Drips must not reach the electronics under the robot's rear lid. Give the lid's foam seal something to sit on, all round the opening.

Work in the plane of the lid, from its back edge. The opening's inner walls are 2 mm sheet, about 377 mm apart at the front and 416 at the back; the front wall is about 258 mm ahead of the lid's back edge. The seal is 10 mm wide and sits against the walls, 2.1 mm thick when pressed, under the 2 mm lid. At the middle of the front wall a lock plate, 60 mm wide, passes down through this level. Behind the lid a sloping console ends at this level and needs a foot to stand on, watertight, within 10 mm of the lid's edge.

Two hooks on the lid, 110 mm each side of the middle, pull up on the back part's inner edge with about 100 N each. 25 a year.

One flat frame gives the seal an even plane, which four separate strips would not. It is cut by laser from 3 mm S235 and welded to the walls with sealing seams. Its top lies 2.1 mm under the lid, so the foam is pressed to its working thickness.

The frame is 15 mm wide, 5 mm more than the seal. At the front it is open for 62 mm, which leaves 1 mm each side of the lock plate.

At the back it runs on 8 mm behind the lid's edge. The console stands on that strip and is welded to it, outside the seal, so water that runs down the console leaves over the lid.

The hooks catch the inner edge, about 18 mm from that weld, which lies nearly 3 mm behind the lid's edge. If 30 mm of the frame's length shares the pull, 100 × 18 / (30 × 3²/6) = 40 MPa, so 3 mm is enough and the seal stays pressed.

CAD program (FreeCAD, mm):

```python
"""Lid ledge.

x runs across from the middle, y backward from the robot's nose, z up from the floor.
The lid's back edge lies at about y = 1684, z = 800, and the lid falls 6.6 degrees toward the front.
"""

import FreeCAD as App
import Part
from FreeCAD import Vector

RIGHT = Vector(1, 0, 0)
AFT = Vector(0, 1, 0)
SKIN = 2
DECK_Z = 316
REAR_PLAN = ((185, 1350), (210, 1686))
REAR_BROW = (1427, 770)
SHOULDER_Z = 800
CATCH_W = 60
CATCH_L = 42
LEDGE_W = 15
LEDGE_T = 3
LID_GAP, LEDGE_BACK = 1.5, 8  # behind the rear lid; its ledge runs on under the console's foot, which is welded to it from wall to wall
SIDE_PLAY = 1  # each side of the lock plate
THIN_FOAM = 3
SQUEEZED = 0.7
HOOD_SEAL_W = THIN_FOAM * SQUEEZED


# A plane is a point on it and its unit normal.


def both_halves(points):
    """A symmetric outline from its +x half, which runs away from the middle line and back."""
    return [*points, *[Vector(-p.x, p.y, p.z) for p in reversed(points)]]


def across(a, b):
    """The plane that runs across the robot through two (y, z) points, facing left of the way from a to b."""
    return Vector(0, a[0], a[1]), Vector(0, a[1] - b[1], b[0] - a[0]).normalize()


def upright(a, b):
    """The upright plane through two (x, y) points, facing right of the way from a to b."""
    return Vector(a[0], a[1], 0), Vector(b[1] - a[1], a[0] - b[0], 0).normalize()


def offset(plane, distance):
    point, normal = plane
    return point + normal * distance, normal


def corner(a, b, c):
    """The point where three planes meet."""
    (p, u), (q, v), (r, w) = a, b, c
    total = v.cross(w) * p.dot(u) + w.cross(u) * q.dot(v) + u.cross(v) * r.dot(w)
    return total * (1 / u.dot(v.cross(w)))


def facet(plane, t, front, flank, end):
    """The outline of a sheet that lies behind plane, cut back square until it is behind all the limits."""
    front, flank, end = [offset(edge, -max(0, -t * plane[1].dot(edge[1]))) for edge in (front, flank, end)]
    return both_halves([corner(plane, front, flank), corner(plane, end, flank)])


def sheet(outline, way):
    return Part.Face(Part.makePolygon([*outline, outline[0]])).extrude(way)


REAR_FRONT = across((REAR_PLAN[0][1], DECK_Z), REAR_BROW)
SHOULDER = (REAR_PLAN[1][1], SHOULDER_Z)
REAR_ROOF = across(REAR_BROW, SHOULDER)
LID_END = (Vector(0, SHOULDER[0] - LID_GAP, 0), AFT)
REAR_FLANK = upright(*REAR_PLAN)
LEDGE = offset(REAR_ROOF, -SKIN - HOOD_SEAL_W)

origin, normal = LEDGE
down = normal * -LEDGE_T

outer, inner = [
    sheet(
        facet(LEDGE, LEDGE_T, offset(REAR_FRONT, -SKIN - inset), offset(REAR_FLANK, -SKIN - inset), offset(LID_END, end)),
        down,
    )
    for inset, end in ((0, LEDGE_BACK), (LEDGE_W, -LEDGE_W))
]

x = RIGHT * (CATCH_W / 2 + SIDE_PLAY)
y = normal.cross(RIGHT) * CATCH_L
catch = sheet([origin - x - y, origin + x - y, origin + x + y, origin - x + y], down)

result = outer.cut(inner).cut(catch)
Part.show(result)
```
